This shaft is the middle step of a two-stage gearbox between an electric motor and the output of a cart drive. Measure along it from the middle of the output gear.

- Output gear, which the shaft drives at 60:17: 60 teeth, module 2, 20 mm wide, right-hand helix of 15.7 degrees, axis 80 mm away.
- Input gear, which the shaft carries and is driven by: 47 teeth, module 1.25, left-hand helix of 15.5 degrees, bore 20 mm, from +22 to +38.
- Bearings, both 15 x 35 x 11: from -24 to -13 and from +40 to +51.

Peak torque is 15.6 N m in either direction, at up to 1,160 rpm. Everything runs in splashed gear oil. We need 2,000 a year.

The output gear fixes my teeth: 17 at module 2, left-hand. Their root circle is only 30 mm across, so a separate pinion on a 20 mm keyed bore would keep little more than 2 mm over the keyway. I cut the teeth on the shaft itself, 22 mm wide to overlap the gear by 1 mm at each side.

The input gear has the same hand, so the two thrusts oppose: 249 N less 141 N leaves about 110 N for the bearings. The gear presses onto 20.04 mm against a 26 mm shoulder, with a 6 mm key, 14 mm long, for the reversing torque.

The blank is turned from 16MnCr5, the teeth are hobbed and case-hardened, and the bearing seats and the input gear's seat are ground afterwards because hardening moves them.

The part in build123d (millimetres):

```python
"""Countershaft."""

import math
from build123d import *

def sin(a):
    return math.sin(math.radians(a))


def cos(a):
    return math.cos(math.radians(a))


def tan(a):
    return math.tan(math.radians(a))


def polar(r, *angles, at=(0, 0)):
    return [(at[0] + r * cos(a), at[1] + r * sin(a)) for a in angles]


BEARINGS = {"6004": (20, 42, 12), "6005": (25, 47, 12), "6006": (30, 55, 13), "6201": (12, 32, 10), "6202": (15, 35, 11), "6203": (17, 40, 12), "6206": (30, 62, 16)}
K6 = 0.006  # on the radius of a bearing's seat
SECOND = (2, 17, 60, 80)
GEAR_BACKLASH = 0.08
COUNTER_SEATS = (-24, 40)
FIRST_Z = 30
FIRST_W = 16
FINAL_W = 20


def rounded(points, closed=True):
    """The corners with their radii and chamfers worked out: (point, centre of the arc that ends there, or None)."""
    out = []
    for k, corner in enumerate(points):
        p, size = Vector(*corner[:2]), corner[2] if len(corner) > 2 else 0
        if not size or not closed and k in (0, len(points) - 1):
            out.append((p, None))
            continue
        a, b = ((Vector(*points[i % len(points)][:2]) - p).normalized() for i in (k - 1, k + 1))
        half = a.get_angle(b) / 2
        reach = size / tan(half) if size > 0 else -size
        out += [(p + a * reach, None), (p + b * reach, p + (a + b).normalized() * (size / sin(half)) if size > 0 else None)]
    return out


def outline(points, plane=Plane.XY):
    """A sketch through the corners."""
    path = rounded(points)
    with BuildSketch(plane) as sketch:
        with BuildLine():
            for (a, _), (b, centre) in zip(path, path[1:] + path[:1]):
                if centre is not None:
                    ThreePointArc(a, centre + ((a + b) / 2 - centre).normalized() * (a - centre).length, b)
                elif (b - a).length > 1e-6:
                    Line(a, b)
        make_face()
    return sketch.sketch


def section(points):
    """Half a section (r, z), to be revolved about z."""
    return outline(points, Plane.XZ)


def keyseat(width, length, floor, z):
    """Cuts a DIN 6885 keyseat on +x."""
    with BuildSketch(Plane.YZ.offset(floor)) as seat:
        with Locations((0, z)):
            SlotOverall(length, width, rotation=90)
    extrude(seat.sketch, amount=width, mode=Mode.SUBTRACT)


def toothed(flank, teeth, z, root_bulge=None):
    """A wheel's outline from one flank, (radius, half the tooth's angle) from root to tip; the first tooth stands on +x."""
    with BuildSketch(Plane.XY.offset(z)) as sketch:
        with BuildLine():
            for k in range(teeth):
                a, b = 360 * k / teeth, 360 * (k + 1) / teeth
                up, down = ([polar(r, a + side * half)[0] for r, half in flank] for side in (-1, 1))
                for points in (up, down):
                    ThreePointArc(*points) if len(points) == 3 else Spline(*points)
                ThreePointArc(up[-1], *polar(flank[-1][0], a), down[-1])
                ThreePointArc(down[0], *polar(root_bulge or flank[0][0], (a + b) / 2), *polar(flank[0][0], b - flank[0][1]))
        make_face()
    return sketch.sketch


def involute(module, teeth, helix, backlash, radii):
    """(radius, half the tooth's angle) of a 20 degree involute tooth; radii in modules from the pitch circle."""
    pitch, angle = module * teeth / 2 / cos(helix), math.atan(tan(20) / cos(helix))
    inv = lambda a: math.tan(a) - a
    at_pitch = math.pi / 2 / teeth - backlash / 2 / pitch + inv(angle)
    return [(r, math.degrees(at_pitch - inv(math.acos(min(pitch * math.cos(angle) / r, 1))))) for r in (pitch + k * module for k in radii)]


def helix_of(stage):
    return math.degrees(math.acos(stage[0] * (stage[1] + stage[2]) / 2 / stage[3]))


def tip_radius(stage, wheel):
    return stage[0] * (stage[1 + wheel] / 2 / cos(helix_of(stage)) + 1)


def helical(stage, wheel, hand, z0, z1):
    """A solid helical gear; half way along, a tooth stands on +x."""
    module, teeth, helix = stage[0], stage[1 + wheel], helix_of(stage)
    flank = involute(module, teeth, helix, GEAR_BACKLASH, (-1.25, -0.95, -0.6, -0.25, 0.15, 0.6, 1))
    twist = hand * math.degrees((z1 - z0) * 2 * sin(helix) / (module * teeth))
    return Solid.extrude_linear_with_rotation(toothed(flank, teeth, z0).face().rotate(Axis.Z, -twist / 2), (0, 0, z0), (0, 0, z1 - z0), twist)


def under_teeth(profile, stage, wheel):
    """The turned profile without the collar that the teeth are cut in."""
    tip = tip_radius(stage, wheel)
    return [(tip - 2.4 * stage[0], p[1]) if p[0] == tip else p for p in profile]


COUNTER_W = BEARINGS["6202"][2]
LEFT_FLOOR = -COUNTER_SEATS[0] - COUNTER_W
GEAR_FROM = FIRST_Z - FIRST_W / 2
PINION_HALF = FINAL_W / 2 + 1
COUNTERSHAFT = [(0, COUNTER_SEATS[0]), (7.5 + K6, COUNTER_SEATS[0], -0.8), (7.5 + K6, -LEFT_FLOOR), (10, -LEFT_FLOOR), (10, -PINION_HALF), (tip_radius(SECOND, 0), -PINION_HALF), (tip_radius(SECOND, 0), PINION_HALF),
                (13, PINION_HALF), (13, GEAR_FROM), (10.02, GEAR_FROM), (10.02, COUNTER_SEATS[1], -0.5), (7.5 + K6, COUNTER_SEATS[1]), (7.5 + K6, COUNTER_SEATS[1] + COUNTER_W, -0.8), (0, COUNTER_SEATS[1] + COUNTER_W)]
COUNTER_KEYSEAT = (6, 14, 6.5, FIRST_Z)

with BuildPart() as shaft:
    revolve(section(under_teeth(COUNTERSHAFT, SECOND, 0)), Axis.Z)
    add(helical(SECOND, 0, -1, -PINION_HALF, PINION_HALF))
    keyseat(*COUNTER_KEYSEAT)

result = shaft.part
```
